Half of the fixed outer track in a robot gear's crossed roller bearing is needed, 6,000 a year, under 156 Nm of tilt and 1,560 N of side load. Taking the roller plane as zero and the motor side as positive, 5 mm rollers run on a 62 mm circle at 45°, the front race has a 71 mm bore and meets this part at 2.5 mm over a 71 x 1 O-ring, and the iron housing starts at 9 mm with a 69 H7 socket 3.5 deep and a 69 x 1.5 O-ring round its mouth, all within the arm's 86 mm bore. Sixteen M3 screws on a 79 mm circle pass through to the housing, four more halfway between some of them must hold the two races together before mounting, the 61 mm output ring turns inside up to 4 mm, and a 62 mm flexible cup turns inside from 6.5 mm on.

Rollers need a hard track, but the four holding screws need threads that aren't brittle. So the ring is forged in 100Cr6, turned, drilled and tapped soft, and only its cone is induction hardened. Cone, nose, spigot and their shoulders are then ground.

The nose of 70.99 enters the front race's 71 bore with 0.01 mm of play. It is ground in one holding with the cone, so the two halves of the track line up. A spigot of 68.98, 3 mm long, centres the race in the housing and stops 0.5 mm short of the socket's floor.

The bore is 63 beside the rollers, 1 mm clear of the output ring all round. It opens to 66 at 4.5 mm, which leaves the cup 2 mm a side. A wheel relief 0.2 deep lies at the root of the vee. The four M3 threads are 6.5 long.

The model, in CadQuery:

```python
"""Rear race."""

import math
import cadquery as cq

BREAK = 0.3  # small chamfer
ROOT_R = 0.4  # radius in turned corners
PILOT_PLAY = 0.02  # comes off each spigot
M3 = (3, 0.5)
BODY_D = 85
CUP_ROOM_D = 66
SOCKET_D = 69
ROLLER_PCD = 62
ROLLER_D = 5
VEE = ROLLER_D / math.sqrt(2)  # from a roller's centre to the corners of its square track
RELIEF_W, RELIEF_DEPTH = 0.8, 0.2  # wheel relief at the root of each vee
OUTER_SHOULDER_D = 63
REAR_RACE_T = 9
REAR_SHOULDER_L, SPIGOT_L = 4.5, 3
REGISTER_D, REGISTER_PLAY = 71, 0.01  # the rear race's nose centres the front race; each is ground in one holding with its cone
LAND = 2.5  # the races meet this far behind the roller plane
RACE_PCD, RACE_HOLE_D = 79, 3.4
RACE_SCREWS = 16
SPLIT_SCREWS = 4
SPLIT_SCREW_ANGLE = 1.5 * 360 / RACE_SCREWS


def turned(*corners):
    """A round piece, from the corners of its half section as (diameter, height)."""
    return cq.Workplane("XZ").polyline([(d / 2, z) for d, z in corners]).close().revolve(360, (0, 0), (0, 1))


def rims(piece, *corners):
    """The round edges of a piece at these (diameter, height)."""
    rounds = piece.edges("%CIRCLE").vals()
    return piece.newObject(
        [e for e in rounds if any(math.hypot(2 * e.radius() - d, e.Center().z - z) < 0.001 for d, z in corners)])


def track(z):
    """The rollers' square track, with a relief at the root of each vee."""
    section = cq.Workplane("XZ").pushPoints([(ROLLER_PCD / 2, z)])
    square = section.polygon(4, 2 * VEE).revolve(360, (0, 0), (0, 1))
    relief = section.rect(2 * (VEE + RELIEF_DEPTH), RELIEF_W).revolve(360, (0, 0), (0, 1))
    return square.union(relief)


nose_d, spigot_d, end = REGISTER_D - REGISTER_PLAY, SOCKET_D - PILOT_PLAY, REAR_RACE_T + SPIGOT_L
race = turned(
    (OUTER_SHOULDER_D, 0), (nose_d, 0), (nose_d, LAND), (BODY_D, LAND), (BODY_D, REAR_RACE_T), (spigot_d, REAR_RACE_T), (spigot_d, end),
    (CUP_ROOM_D, end), (CUP_ROOM_D, REAR_SHOULDER_L), (OUTER_SHOULDER_D, REAR_SHOULDER_L))
race = rims(race, (nose_d, 0), (BODY_D, LAND), (BODY_D, REAR_RACE_T), (spigot_d, end), (OUTER_SHOULDER_D, REAR_SHOULDER_L)).chamfer(BREAK)
race = rims(race, (nose_d, LAND), (spigot_d, REAR_RACE_T), (CUP_ROOM_D, REAR_SHOULDER_L)).fillet(ROOT_R)
race = race.cut(track(0))

land = cq.Workplane("XY", origin=(0, 0, LAND))
race = race.cut(
    land.polarArray(RACE_PCD / 2, 0, 360, RACE_SCREWS).circle(RACE_HOLE_D / 2).extrude(REAR_RACE_T - LAND))
race = race.cut(
    land.polarArray(RACE_PCD / 2, SPLIT_SCREW_ANGLE, 360, SPLIT_SCREWS).circle(M3[0] / 2).extrude(REAR_RACE_T - LAND))

result = race
```
